A flat three-core lead, each core 1.2 mm, leaves our servo through its end wall, and a tug on it mustn't reach the solder joints. The wall is 1.0 mm thick, with a notch 5.6 mm wide and 3.0 high, open at the bottom. A flat cover closes the notch once your part is in. Inside the wall you have about 1.5 mm before other parts come close; outside, a car's bay leaves a slot 10 mm wide. The lead gets bent sharply outside the case, in dust and damp. The lead can be threaded through before its ends are fitted. 100,000 a year.

A soft grommet can do three jobs here: hold in the wall, grip the lead and ease its bend. I mould it in TPE, which stretches over the lead and fills the notch.

A rim 1.0 mm thick on each side of the wall stands 0.8 mm past the notch at the sides and top, so a pull in either direction meets the wall. The neck between the rims is 3.4 mm high in a 3.0 mm notch. Closing the cover squeezes it by 0.4 mm, which keeps dust out and tightens the grip.

The lead's slot is 3.6 mm wide but only 1.0 high, against cores of 1.2, so it holds them by friction. How hard a tug it resists has to be tested. Outside, a nose tapers from 5.6 to 5.2 mm in width and spreads the bend.

The underside is flat and serves as the parting face. One slide forms the slot.

CAD program (build123d, mm):

```python
"""Strain relief. Its underside is at z = 0, the inner face of the end wall at x = 0."""

from math import radians, tan
from build123d import *

case_l = 40.2
lower_seam = 4.2
draft = 0.5
lip_play = 0.1
band_z, band_step, band_bevel = 21.0, 0.15, 0.5
bay_l = 37.6
wire_d = 1.2
notch_w, notch_h = 5.6, 3.0
lead_slot_h, relief_squeeze = 1.0, 0.4  # the slot grips the lead, and the cover squeezes the neck
relief_rim, relief_rim_t, relief_nose, relief_tip_w = 0.8, 1.0, 3.5, 5.2
wall_in_x = bay_l / 2
wall_out_x = case_l / 2 - band_step - (band_z - band_bevel - lower_seam) * tan(radians(draft))
ON_FLOOR = (Align.CENTER, Align.CENTER, Align.MIN)

inner, outer = -lip_play, wall_out_x - wall_in_x + lip_play
with BuildPart() as relief:
    with Locations((inner, 0, 0)):
        Box(outer - inner, notch_w, notch_h + relief_squeeze, align=(Align.MIN, Align.CENTER, Align.MIN))
    with Locations((inner - relief_rim_t / 2, 0, 0), (outer + relief_rim_t / 2, 0, 0)):
        Box(relief_rim_t, notch_w + 2 * relief_rim, notch_h + relief_rim, align=ON_FLOOR)
    with BuildSketch():
        x0, x1 = outer + relief_rim_t, outer + relief_nose
        Polygon((x0, -notch_w / 2), (x1, -relief_tip_w / 2), (x1, relief_tip_w / 2), (x0, notch_w / 2), align=None)
    extrude(amount=notch_h)
    with BuildSketch(Plane.YZ.offset(inner - relief_rim_t)):
        with Locations((0, notch_h / 2)):
            SlotOverall(3 * wire_d, lead_slot_h)
    extrude(amount=outer + relief_nose - inner + relief_rim_t, mode=Mode.SUBTRACT)

result = relief.part
```
